- Clamps a microtome's blade holder to its guide: a short turn of a lever pulls a draw bolt tight, and it must hold by itself.
- Datum: the side face of the holder's aluminium block; depths run inward.
- Bore: 8 mm, blind, 87 mm deep. It crosses the 12 mm draw bolt at 75 mm, whose eye is 8.5 mm wide.
- The bolt must be released by at least 0.8 mm over 70° of turn.
- A pan-head M4 screw (head 8 mm wide, 3.1 mm high) sits on the side face, 7.3 mm from the bore's axis. It should keep the shaft in and end its turn.
- Lever: a socket 10 mm deep, 8 mm round with 6 mm flats, held by an M4 screw. Its hub must stay clear of that screw head.
- Angles round the bore, seen from outside and counted anticlockwise from the right: the bolt is pulled toward 90°, the locked lever points to 20° and turns anticlockwise to free the bolt, the screw sits at 266°. The socket's flats face 120° clockwise from the lever's arm.
- Hand force: 25 N at 36 mm. Runs dry, wiped with ethanol.
- 300 a year.

A 6 mm pin set 0.7 mm off the axis of a 7.96 mm shaft pulls the bolt, and still passes through the bore. It is 11.5 mm long, to fill the bolt's eye.

It locks 70° before dead centre. From there 70° of turn frees the bolt by nearly 0.9 mm, and 0.27 mm of draw remains for tolerances and wear. At the lock the bolt's pull acts on an arm of about 0.5 mm. Dry friction at the pin and shaft, 0.1 × (3 + 4) = 0.7 mm, is larger, so it holds.

The screw's head lies in a notch 3.4 mm long, which keeps the shaft in; the notch's flat meets the head after 70°. It takes away nearly half the section, one reason for a strong stainless steel, 420.

The outer end stands 22 mm out, so the lever's hub begins 12 mm from the block, well clear of the screw. It has 6 mm flats and an M4 thread. The shaft is turned on a centre; pin and flats are milled.

CAD program (CadQuery, mm):

```python
"""Base eccentric. z = 0 is the side of its block, and z runs outward. A screw head in the notch keeps it in and ends its turn."""

from math import acos, cos, radians, sin
import cadquery as cq

PITCH = {4: 0.7}  # ISO 261 coarse
PLAY = 0.04
HOLDER_HALF = 75
CAM_D = 8
CAM_PIN = 6
CAM_THROW = 0.7
BOLT_D = 12
CAM_LOCK, CAM_TURN = 70, 70  # it runs dry and locks 70 degrees before dead centre, which leaves 0.27 of draw for the tolerances
CAM_OUT = {"base": 22}
KEEPER_R, KEEPER_ANGLE, LEVER_ANGLE, LEVER_SOCKET = 7.3, 6, 120, 10  # angles from the way that the cam's flats face
CAMS = {"base": (90, 20)}  # way of the pull and of the lever, seen from outside


def polar(radius, angle, centre=(0, 0)):
    return centre[0] + radius * cos(radians(angle)), centre[1] + radius * sin(radians(angle))


def tap(body, z, d, depth):
    """A blind thread, with its core hole three pitches deeper."""
    body = body.faces(">Z").workplane(origin=(0, 0, z)).hole(d, depth)
    return body.faces(">Z").workplane(origin=(0, 0, z)).hole(round(d - PITCH[d], 1), depth + 3 * PITCH[d])


def lever_seat(body, end):
    """The flats and thread by which a clamp lever sits on a shaft's end."""
    body = (
        body.faces(">Z")
        .workplane(origin=(0, 0, end))
        .pushPoints([(-4, 0), (4, 0)])
        .rect(2, 10)
        .cutBlind(-LEVER_SOCKET)
    )
    return tap(body, end, 4, 8)


def cam_pin(name):
    pull, lever = CAMS[name]
    return polar(CAM_THROW, pull + CAM_LOCK - lever + LEVER_ANGLE)


name = "base"

inner = BOLT_D / 2 + 0.3 - HOLDER_HALF
end, r = CAM_OUT[name], (CAM_D - PLAY) / 2
notch = r * cos(radians(CAM_TURN - KEEPER_ANGLE) + acos((KEEPER_R**2 + r**2 - 4**2) / (2 * KEEPER_R * r)))

shaft = cq.Workplane("XY", origin=(0, 0, inner)).circle(r).extrude(end - inner).faces(">Z").edges().chamfer(0.4)
pin = cq.Workplane("XY", origin=(*cam_pin(name), inner)).circle(CAM_PIN / 2).extrude(-11.5)
shaft = shaft.union(pin)
shaft = shaft.cut(cq.Workplane("XY", origin=(notch, -5, -0.1)).box(5 - notch, 10, 3.4, centered=False))
shaft = lever_seat(shaft, end)

result = shaft
```
